Rain that gets past a charger's socket lid must not run round the socket into the electronics. This seal closes the joint between socket body and lid flange.

- Joint: two parallel faces, 3.5 apart when screwed down.
- Socket barrel passes through: R29, with a flat 22 above its centre, which is the datum.
- Four screw bosses, 6.4 across, pass through at (±37, ±11); water must not reach the inside round them either.
- The flange presses with a 2.5 mm wall round the barrel and with 10.6 mm round pads at the screws.
- Keep clear of 9 mm washers at (±50, 14) and (0, −40), and of 6.4 mm bosses at (±33, 21).
- The flange is fitted from the front, by hand, with the socket upright; the seal must not drop off.
- −35 to +55 °C; 20,000 a year.

Two moulded plastic faces held by four small screws need a soft seal that forgives unevenness. Closed-cell EPDM foam does that and does not soak up water. A flat outline suits a steel-rule die, and an adhesive face holds the seal to the upright socket.

It is 5 thick, so the 3.5 gap squeezes it by 30 %.

The inner edge follows the barrel exactly. Round it the foam is 5.5 wide, which covers the flange's 2.5 mm wall with room for misplacement. A rounded rectangle, 87 × 35, joins this ring and takes in all four screws, leaving at least 3.2 of foam round each hole. One piece thus seals barrel and screws without joints.

The outline stays 1 from the lower washer and 2.3 from the side ones. At the two upper bosses only 0.3 is left, so the barrel and four screw bosses must locate the foam.

CAD program (build123d, mm):

```python
"""Socket seal. Round the barrel and the four screws, between the socket's flange and the lid's."""

from math import radians, tan
from build123d import *

def corners(dx, dy, y=0):
    return [(sx * dx, y + sy * dy) for sy in (-1, 1) for sx in (-1, 1)]


SMALL_BOSS = 6.4
BARREL_R = 29
BARREL_FLAT = 22
BODY_FOAM_R = 34.5
BODY_FOAM_EAR = 6.5
BODY_FOAM_T = 5
SOCKET_SCREWS = corners(37, 11)
CUT = Mode.SUBTRACT
UPRIGHT = (Align.CENTER, Align.CENTER, Align.MIN)


def grown(size, margin):
    return size[0] + 2 * margin, size[1] + 2 * margin


def flatted(radius, flat, z):
    """The Type 2 outline: a circle with a flat on top."""
    with BuildSketch(Plane.XY.offset(z)) as sketch:
        with Locations(Rot(0, 0, 90)):
            Circle(radius)
        with Locations((0, flat + radius)):
            Rectangle(2 * radius, 2 * radius, mode=CUT)
    return sketch.sketch


def post(d, z0, z1, at=((0, 0),), draft=0, mode=Mode.ADD):
    """Round bosses or holes, d across at z0, narrowing toward z1."""
    radii = [d / 2, d / 2 - abs(z1 - z0) * tan(radians(draft))]
    with Locations(*[(x, y, min(z0, z1)) for x, y in at]):
        if draft:
            Cone(*(radii if z1 > z0 else radii[::-1]), abs(z1 - z0), align=UPRIGHT, mode=mode)
        else:
            Cylinder(d / 2, abs(z1 - z0), align=UPRIGHT, mode=mode)


def hole(d, z0, z1, at=((0, 0),), draft=0):
    post(d, z0, z1, at, draft, CUT)


with BuildSketch() as outline:
    add(flatted(BODY_FOAM_R, BODY_FOAM_R - BARREL_R + BARREL_FLAT, 0))
    RectangleRounded(*grown([2 * v for v in SOCKET_SCREWS[-1]], BODY_FOAM_EAR), BODY_FOAM_EAR)
with BuildPart() as part:
    extrude(outline.sketch, BODY_FOAM_T)
    extrude(flatted(BARREL_R, BARREL_FLAT, 0), BODY_FOAM_T, mode=CUT)
    hole(SMALL_BOSS + 0.1, 0, BODY_FOAM_T, SOCKET_SCREWS)

result = part.part
```
